- Iron core of a relay coil with 13,500 turns at about 8 mA; pulls a hinged armature and must release it when the current stops.
- Datum: upper face of the yoke's foot.
- Yoke: 1.2 mm thick, 10.4 mm wide, with a 3.1 mm hole. The core is fixed here for good and carries flux into the yoke.
- Below the yoke: a recess 5 mm across and 1 mm deep is free.
- Bobbin: stands on the yoke, 20.1 mm high, with a bore of 4.3 mm that narrows to 4.1 mm halfway. The core must hold it down.
- Armature: lies flat on the core at 20.8 mm when pulled in. Its hinge is 6.9 mm from the core axis and it opens 5°.
- Cabinet air, -10 to 50 °C.
- Yearly need: 100,000.

With only 13,500 x 0.008 = 108 ampere-turns, the flux path must waste little. The core is cold headed from C10C wire in one piece, then annealed so that it loses its magnetism when the current stops. Nickel plating keeps rust off the pole.

- **Shank:** 4 mm diameter passes the bobbin's 4.1 mm waist. Its 12.6 mm² matches the yoke's 1.2 x 10.4 = 12.5 mm².
- **Pole:** 6.5 mm across and 0.7 mm thick. The open gap on the axis is 6.9 x sin 5° = 0.6 mm; a face of 33 mm² instead of 12.6 eases the flux across it. The rim also overlaps the bore and holds the 20.1 mm bobbin down.
- **Foot:** a 3 mm spigot leaves a shoulder that sits directly on the yoke, steel on steel. The spigot is riveted to a head 4.2 mm across and 0.7 mm high, which fits the 1 mm recess.

The model, in CadQuery:

```python
"""Core. Riveted to the yoke, steel on steel, before yoke, coil and core go into the relay's plastic base.

Z = 0 is the underside of that base, 3.2 mm below the upper face of the yoke's foot; the pole is up.
"""

import cadquery as cq

RELAY_FLOOR = 2
CORE_D = 4
CORE_SPIGOT = 3
CORE_RIVET = 4.2
POLE_D = 6.5
POLE_T = 0.7
POLE_HEIGHT = 24
IRON_T = 1.2

rivet, shoulder, neck = RELAY_FLOOR, RELAY_FLOOR + IRON_T, POLE_HEIGHT - POLE_T

result = (
    cq.Workplane("XY", origin=(0, 0, rivet - POLE_T))
    .circle(CORE_RIVET / 2)
    .extrude(POLE_T)
    .faces(">Z")
    .workplane()
    .circle(CORE_SPIGOT / 2)
    .extrude(shoulder - rivet)
    .faces(">Z")
    .workplane()
    .circle(CORE_D / 2)
    .extrude(neck - shoulder)
    .faces(">Z")
    .workplane()
    .circle(POLE_D / 2)
    .extrude(POLE_HEIGHT - neck)
)
```
